Shelf for a storage cabinet, to be lifted out and moved by the user without tools. Four go into each cabinet, 80,000 a year.

- It carries 200 N, spread evenly, and may sag 3 mm at most when first loaded.
- It goes between two sides whose inner faces are 598 mm apart.
- It rests on four pins, 5 mm across, that stand 8.5 mm out of the sides. Their axes are 37 and 241.5 mm behind the sides' front edges.
- Each pin has a collar against the side, 7 mm across and 1.5 mm thick. The pins are only pushed in, and the shelf should stop them from working out.
- The back panel is 278.5 mm behind the front edges. The shelf may not stand forward of those edges.
- Tape 1 mm thick covers its front edge.
- Goods being pulled out must not drag it forward.

Sag sets the thickness. In 16 mm melamine-faced MDF, 272 mm deep, I is 92,800 mm⁴. Over a span of about 588 mm, 200 N gives 2.3 mm at a modulus of 2,500 MPa. At 12 mm thick it would be over 5 mm.

The length is 594 mm: 598 less two collars and 1 mm of play. Each end then stands 0.5 mm from the collars, so a pin can't creep out while the shelf is in place.

Four round-bottomed seats in the underside, 5 mm wide and 2 mm deep, drop over the pins. They stop the shelf sliding forward, yet it lifts free by hand. Each bears on 6.5 mm of pin. A ball cutter routs them from below, and the upper face stays plain.

With its tape the shelf is 273 mm deep. Seated, it runs from 4 mm behind the sides' front edges to 1.5 mm from the back. Under constant full load it will creep further.

The model, in FreeCAD:

```python
"""Loose shelf. y runs back from the front of its tape, 4 mm behind the sides' front edges; z = 0 is the middle of its thickness."""

import FreeCAD as App
import Part
from FreeCAD import Vector

WIDTH = 630
DEPTH = 300  # with doors and back
BOARD = 16
BACK_T = 3
BAND = 1
DOOR_OFF = 2.5  # between door and carcass
INNER = WIDTH - 2 * BOARD
REAR = DEPTH - BOARD - DOOR_OFF - BACK_T
ROW = 37
DOWEL_Y = [ROW, REAR - ROW]
PIN_D = 5
COLLAR_T = 1.5
SHELF_L, SHELF_W, SHELF_SET = INNER - 2 * COLLAR_T - 1, 272, 4
SEAT_L, SEAT_DEPTH = 8, 2
SEAT_Z, SEAT_Y = SEAT_DEPTH - (BOARD + PIN_D) / 2, [y - SHELF_SET for y in DOWEL_Y]

shelf = Part.makeBox(SHELF_L, SHELF_W, BOARD, Vector(-SHELF_L / 2, BAND, -BOARD / 2))

inward = Vector(-1, 0, 0)
for y in SEAT_Y:
    groove = Part.makeCylinder(PIN_D / 2, SEAT_L, Vector(SHELF_L / 2, y, SEAT_Z), inward)
    round_end = Part.makeSphere(
        PIN_D / 2, Vector(SHELF_L / 2 - SEAT_L, y, SEAT_Z), inward, 0, 90, 360
    )
    for seat in (groove, round_end):
        shelf = shelf.cut(seat)
        shelf = shelf.cut(seat.mirror(Vector(0, 0, 0), Vector(1, 0, 0)))

result = shelf
Part.show(result)
```
